The arm of our cart pivots between two steel mast plates, and each plate needs a bearing housing on its inside: 80 a year, one part number for both sides.

Datum: the pivot axis on the plate's inner face. The housing's inner face lies 20 mm in from there and holds a 30 x 55 x 13 ball bearing flush. One of the two also serves a brake: a ring, 68 mm outside and 48 inside, is glued to your part through a hole in the plate. There, disc springs push the bearing toward the plate with 2.7 kN, and the brake returns that force.

The plate has holes for M6 screws at x = ±34, 34 mm above and 36 mm below the axis. Two 8 mm stop pins pass at x = ±44.8, 22.2 mm below. On one side of the cart an M5 hook for a water bag screws into the housing's front end, 7 mm above the axis and 10 mm from the plate.

Bearing seat and pin holes must agree with each other, so I mill them from 6061 in one set-up. The piece is 20 mm thick, as the gap asks, and 116 x 92 mm, which leaves 9 mm outside the pin holes and 7 mm under the lower screws.

The seat is bored 54.975 mm for a press fit and 13 mm deep from the inner face. Behind it stands a 7 mm lip with a 48 mm bore, the same as the brake ring's. The springs load the lip from one side and the brake from the other. In shear that is 2,700 N over π x 55 x 7 mm, about 2 MPa.

Screws and pins are symmetrical left to right, so the piece turned round fits the other plate. Only the M5 thread in one end, 12 mm deep, breaks the symmetry, and it stays empty on one side.

The model, in build123d:

```python
"""Cheek. Its inner face lies at z = 0, and it is the same on both sides."""

import functools
import math
from build123d import *

PITCH = {2.5: 0.45, 3: 0.5, 4: 0.7, 5: 0.8, 6: 1, 8: 1.25, 10: 1.5, 12: 1.75}


def sin(degrees):
    return math.sin(math.radians(degrees))


def cos(degrees):
    return math.cos(math.radians(degrees))


def tan(degrees):
    return math.tan(math.radians(degrees))


def aim(at, way, across=None):
    """A place at a point, with its z along a direction."""
    return Location(Plane(origin=at, x_dir=across, z_dir=way))


SPINE_IN = 60
PIVOT = (-345, 0, 1115)
BOOM_SWING = 40
CHEEK_IN, CHEEK_SIZE, CHEEK_BOLTS = 40, (116, 92), [(x, z) for x in (-34, 34) for z in (-36, 34)]
BEARING_OD = 55
BEARING_W = 13
BEARING_SEAT = BEARING_OD - 0.025  # N7
CRANK_HALF = 11
STOP_R = 50
BUFFER_D = 18
STOP_ANGLE = BOOM_SWING + math.degrees(math.asin((CRANK_HALF + BUFFER_D / 2) / STOP_R))
STOP_PINS = [(s * STOP_R * sin(STOP_ANGLE), -STOP_R * cos(STOP_ANGLE)) for s in (-1, 1)]
CHEEK_HOLE = 48
HOOK_Y = 50
HOOK_Z = 1122
HOOK_D = 5
HOOK_THREAD = 12


def turned(*profile):
    """A solid of revolution about z, from (radius, z) corners."""
    with BuildPart() as piece:
        with BuildSketch(Plane.XZ):
            Polygon(*profile, align=None)
        revolve(axis=Axis.Z)
    return piece.part


@functools.cache
def tapped(d, deep):
    """A blind coarse thread down from z = 0, drilled three pitches deeper."""
    core, floor = round(d - PITCH[d] + 0.001, 1) / 2, deep + 3 * PITCH[d]
    return turned((0, 0), (d / 2, 0), (d / 2, -deep), (core, -deep), (core, -floor), (0, -floor - core / tan(59)))


thick = SPINE_IN - CHEEK_IN
with BuildPart() as cheek:
    with BuildSketch():
        RectangleRounded(*CHEEK_SIZE, 14)
    extrude(amount=-thick)
    CounterBoreHole(CHEEK_HOLE / 2, BEARING_SEAT / 2, BEARING_W)
    chamfer(cheek.edges().group_by(Axis.Z)[-1].filter_by(GeomType.CIRCLE).filter_by(lambda edge: edge.radius > 20), 0.4)
    with Locations(*CHEEK_BOLTS):
        Hole(3)
    with Locations(*STOP_PINS):
        Hole(4)
    with Locations(aim((-CHEEK_SIZE[0] / 2, HOOK_Z - PIVOT[2], CHEEK_IN - HOOK_Y), (-1, 0, 0))):
        add(tapped(HOOK_D, HOOK_THREAD), mode=Mode.SUBTRACT)

result = cheek.part
```
